- One pole of a shuttered socket in a European travel adapter, 2.5 A at 230 V; two per adapter, 400,000 a year.
- Datum: centre of the socket face; x runs toward this pole.
- Accepts a 4 mm round pin, 19 mm long, bare only beyond 10 mm, at x 9.3 leaning in to 8.9 at the tip.
- Also accepts a flat blade, 6.35 x 1.5 mm, at x 6.35. Some blades have a 3.2 mm hole centred about 12 mm deep.
- Rests on a flat plastic seat 21.3 mm deep. The shutter tray's back is at 11.9 mm, and the contact must not touch it.
- The adapter's own plug pin is riveted here: 2 mm tail at x 9.5. A 2 mm peg stands at x 14.2.
- 5,000 insertions. The grip must not rely on plastic.

A round pin and a flat blade need different grips, so one piece of strip carries two. For round pins, two jaws stand 3.0 mm apart and each spreads 0.51 mm. They meet the pin 14.1 mm deep, on bare metal. For blades, a leaf presses against two fingers about 13.8 mm deep, beyond the hole. The fingers stand 4.3 mm apart, so a round pin passes between them. Both grips close on themselves, not on plastic.

Phosphor bronze, 0.6 mm thick, springs and conducts; it is stamped and bent in a progressive die. The tips flare to lead pins in, and at rest they stay at least 0.15 mm behind the tray.

The 2.1 mm hole at x 9.5 takes the pin's tail. A second, in a tab at x 14.2, fits the peg and stops the contact turning. The notched roots of the jaws will yield slightly; the cycle test must show that the grip lasts.

CAD program (FreeCAD, mm):

```python
"""Euro contact. Its z starts at the seat, 21.3 mm deep, and rises toward the socket face."""

from math import copysign, cos, radians, sin, tan

import FreeCAD as App
import Part
from FreeCAD import Vector

EURO_TOP = 13
EURO_PITCH = 18.6
EURO_TILT = 1.2
NOSE_L = 18
SEAT = 21.3
STRIP, BEND_R, FLARE, HOLE_D = 0.6, 1.2, 0.65, 2.1
JAW = [(127, BEND_R, 4.5), (-84, BEND_R, FLARE)]  # two of them grip a round pin; their tips rise as they spread, and stay clear of the tray
BLADE_LEAF = [(99, BEND_R, 5.3), (-54, BEND_R, FLARE)]  # pinches a flat blade against two fingers, beyond the blade's hole
FINGER = [(83, BEND_R, 5.6), (47, BEND_R, FLARE)]  # a round pin passes between the two
JAW_ROOT, JAW_IN, JAW_OUT, JAW_NECK = 3.6, 8.6, 12.8, [(*JAW[0][:2], 0.6)]
LEAF_ROOT, LEAF_W, FINGER_ROOT, FINGER_IN = 6.45, 3.3, 9.2, 2.15
TAB_AT, TAB_W = 14.2, 4
SIDES = (1, -1)


def lean(height, draft):
    return height * tan(radians(draft))


def beside(stop, offset):
    """The point at an offset to the left of a stop (x, z, heading) on a strip's centre line."""
    x, z, heading = stop
    return (x - offset * sin(heading), z + offset * cos(heading))


def leaf(root, bends, width, t=STRIP):
    """A leaf of strip that runs along x from 0 to its root, and folds up from there."""
    stops = []  # start, middle and end of each bend, and the end of the straight after it
    tip = (root, t / 2, 0)
    for angle, radius, length in bends:
        start = tip
        r = copysign(radius + t / 2, angle)
        centre = beside(start, r)
        middle, end = [
            (*beside((*centre, heading), -r), heading)
            for heading in (start[2] + radians(angle) / 2, start[2] + radians(angle))
        ]
        tip = (end[0] + length * cos(end[2]), end[1] + length * sin(end[2]), end[2])
        stops.append((start, middle, end, tip))

    def point(stop, offset):
        x, z = beside(stop, offset)
        return Vector(x, -width / 2, z)

    foot, bend = (0, t / 2, 0), stops[0][0]
    profile = [Part.LineSegment(point(foot, -t / 2), point(bend, -t / 2))]
    for start, middle, end, tip in stops:
        profile += [
            Part.Arc(point(start, -t / 2), point(middle, -t / 2), point(end, -t / 2)),
            Part.LineSegment(point(end, -t / 2), point(tip, -t / 2)),
        ]
    profile.append(Part.LineSegment(point(tip, -t / 2), point(tip, t / 2)))
    for start, middle, end, tip in reversed(stops):
        profile += [
            Part.LineSegment(point(tip, t / 2), point(end, t / 2)),
            Part.Arc(point(end, t / 2), point(middle, t / 2), point(start, t / 2)),
        ]
    profile += [
        Part.LineSegment(point(bend, t / 2), point(foot, t / 2)),
        Part.LineSegment(point(foot, t / 2), point(foot, -t / 2)),
    ]
    wire = Part.Wire([curve.toShape() for curve in profile])
    return Part.Face(wire).extrude(Vector(0, width, 0))


def fork(root, bends, width, t=STRIP):
    """Two leaves that face each other across y."""
    one, other = [leaf(root, bends, width, t).rotated(Vector(0, 0, 0), Vector(0, 0, 1), 90 * side) for side in SIDES]
    return one.fuse(other).removeSplitter()


def contact_body():
    """Each pair of leaves presses against itself, so that no contact pressure passes through plastic."""
    body = fork(JAW_ROOT, JAW, JAW_OUT - JAW_IN).translated(Vector((JAW_IN + JAW_OUT) / 2, 0, 0))
    # the jaws' roots clear the fingers
    body = body.cut(fork(JAW_ROOT, JAW_NECK, 2).translated(Vector(FINGER_ROOT - 1, 0, 0)))
    blade_leaf = leaf(JAW_OUT - LEAF_ROOT, BLADE_LEAF, LEAF_W).rotated(Vector(0, 0, 0), Vector(0, 0, 1), 180)
    body = body.fuse(blade_leaf.translated(Vector(JAW_OUT, 0, 0))).removeSplitter()
    finger = leaf(JAW_OUT - FINGER_ROOT, FINGER, JAW_ROOT - FINGER_IN).rotated(Vector(0, 0, 0), Vector(0, 0, 1), 180)
    for side in SIDES:
        body = body.fuse(finger.translated(Vector(JAW_OUT, side * (FINGER_IN + JAW_ROOT) / 2, 0))).removeSplitter()
    return body


def tab_plan(start, eye, width):
    """A strip along x that ends round a hole, with its corners cut off."""
    end, half = eye + TAB_W / 2, width / 2
    return [(start, -half), (end - 0.9, -half), (end, 0.9 - half), (end, half - 0.9), (end - 0.9, half), (start, half)]


EURO_SEAT = SEAT - EURO_TOP - NOSE_L
EURO_TAIL = EURO_PITCH / 2 - lean(EURO_SEAT, EURO_TILT)
tail = EURO_TAIL

# one hole takes the pin's tail; the other, in a tab outside the jaws, the peg
plan = [Vector(x, y, 0) for x, y in tab_plan(JAW_OUT, TAB_AT, TAB_W)]
tab = Part.Face(Part.makePolygon(plan + plan[:1])).extrude(Vector(0, 0, STRIP))
holes = [Part.makeCylinder(HOLE_D / 2, STRIP, Vector(x, 0, 0)) for x in (tail, TAB_AT)]

result = contact_body().fuse(tab).cut(holes).removeSplitter()
Part.show(result)
```
